To keep a nest box door shut we need a catch that one finger can lift with less than 5 N. It turns on a 2.5 mm screw in the door. A matching screw in the fixed wall is the keeper, 25.7 mm to the left and 1.2 mm lower. Both have 5 mm heads. A plain and a wave washer, 6 mm across, hold the catch 1.2 mm off the wood and give it friction; the keeper's head stands 3.6 mm off the wood. The catch must rest on the keeper, hold the door against a push from inside, and come free of the keeper's head when lifted. A nameplate starts 35 mm above the pivot. It is used once a year, outdoors; 20,000 a year.

Washers and keeper leave 2.4 mm for the catch and its play. I use 1.2 mm mild steel, which keeps 1.2 mm free under the keeper's head for wood that moves. It is stamped in a progressive die, tumbled and zinc plated.

The head has a notch 3.7 mm wide that drops over the keeper's shank. The 5 mm screw head overlaps it by 0.65 mm a side, and that holds the door. The notch leans with the swing and flares at its mouth, so it finds the keeper on closing and is clear after about 12 degrees of lift.

A tab bent forward along the top of the head gives the finger a ledge nearly 4 mm deep. At 25 mm from the pivot, 3 N there overcomes 75 N mm of friction. The eye is 7 mm across, to cover the washers, with a 2.9 mm hole. The farthest corner sweeps under 32 mm, below the nameplate.

The part in CadQuery (millimetres):

```python
"""Latch. An arm with an eye and a notched head; the finger tab is bent up along the top of the head.

The pivot is the origin and the side toward the wood lies at z = 0. The arm is drawn level; at rest on the keeper
it is turned 4.5 degrees about the pivot, head upward.
"""

import math

import cadquery as cq

LATCH_SHEET, LATCH_BEND = 1.2, 1.2
EYE_D, EYE_HOLE, ARM_WIDTH = 7, 2.9, 4
HEAD_LEFT, HEAD_RIGHT, HEAD_TOP = -30, -19.5, 3.5
NOTCH_X, NOTCH_TOP, NOTCH_WIDTH, NOTCH_CORNER = -25.5, -2, 3.7, 1.5
LATCH_CORNER, TAB_HEIGHT = 1, 5
NOTCH_LEFT, NOTCH_RIGHT = NOTCH_X - NOTCH_WIDTH / 2, NOTCH_X + NOTCH_WIDTH / 2
LOBES = [  # x, y and radius of the corners under the head; the notch leans with the swing and flares to find the keeper
    (HEAD_LEFT, -9.8, LATCH_CORNER), (NOTCH_LEFT, -6.5, LATCH_CORNER), (NOTCH_LEFT, NOTCH_TOP, NOTCH_CORNER),
    (NOTCH_RIGHT, NOTCH_TOP, NOTCH_CORNER), (NOTCH_RIGHT + 0.5, -5.5, LATCH_CORNER), (HEAD_RIGHT, -11, 1.1),
    (HEAD_RIGHT, -ARM_WIDTH / 2, LATCH_CORNER),
]

corners = [(HEAD_LEFT, HEAD_TOP, 0), *LOBES, (0, -ARM_WIDTH / 2, 0), (0, ARM_WIDTH / 2, 0),
           (HEAD_RIGHT, ARM_WIDTH / 2, LATCH_CORNER), (HEAD_RIGHT, HEAD_TOP, 0)]
latch = cq.Workplane("XY").polyline([(x, y) for x, y, _ in corners]).close().extrude(LATCH_SHEET)
for x, y, r in corners:
    if r:
        latch = latch.edges(cq.selectors.NearestToPointSelector((x, y, LATCH_SHEET / 2))).fillet(r)

eye = cq.Workplane("XY").circle(EYE_D / 2).extrude(LATCH_SHEET)
eye_hole = cq.Workplane("XY").circle(EYE_HOLE / 2).extrude(LATCH_SHEET)

# section of the bend and the tab, drawn in y and z
bend_z = LATCH_SHEET + LATCH_BEND
outer, inner = LATCH_SHEET + LATCH_BEND, LATCH_BEND
s = math.sqrt(0.5)
tab = (
    cq.Workplane("YZ", origin=(HEAD_LEFT, 0, 0))
    .moveTo(HEAD_TOP, 0)
    .threePointArc((HEAD_TOP + outer * s, bend_z - outer * s), (HEAD_TOP + outer, bend_z))
    .lineTo(HEAD_TOP + outer, TAB_HEIGHT)
    .lineTo(HEAD_TOP + inner, TAB_HEIGHT)
    .lineTo(HEAD_TOP + inner, bend_z)
    .threePointArc((HEAD_TOP + inner * s, bend_z - inner * s), (HEAD_TOP, LATCH_SHEET))
    .close()
    .extrude(HEAD_RIGHT - HEAD_LEFT)
    .edges("|Y and >Z")
    .fillet(LATCH_CORNER)
)

result = latch.union(eye).cut(eye_hole).union(tab)
```
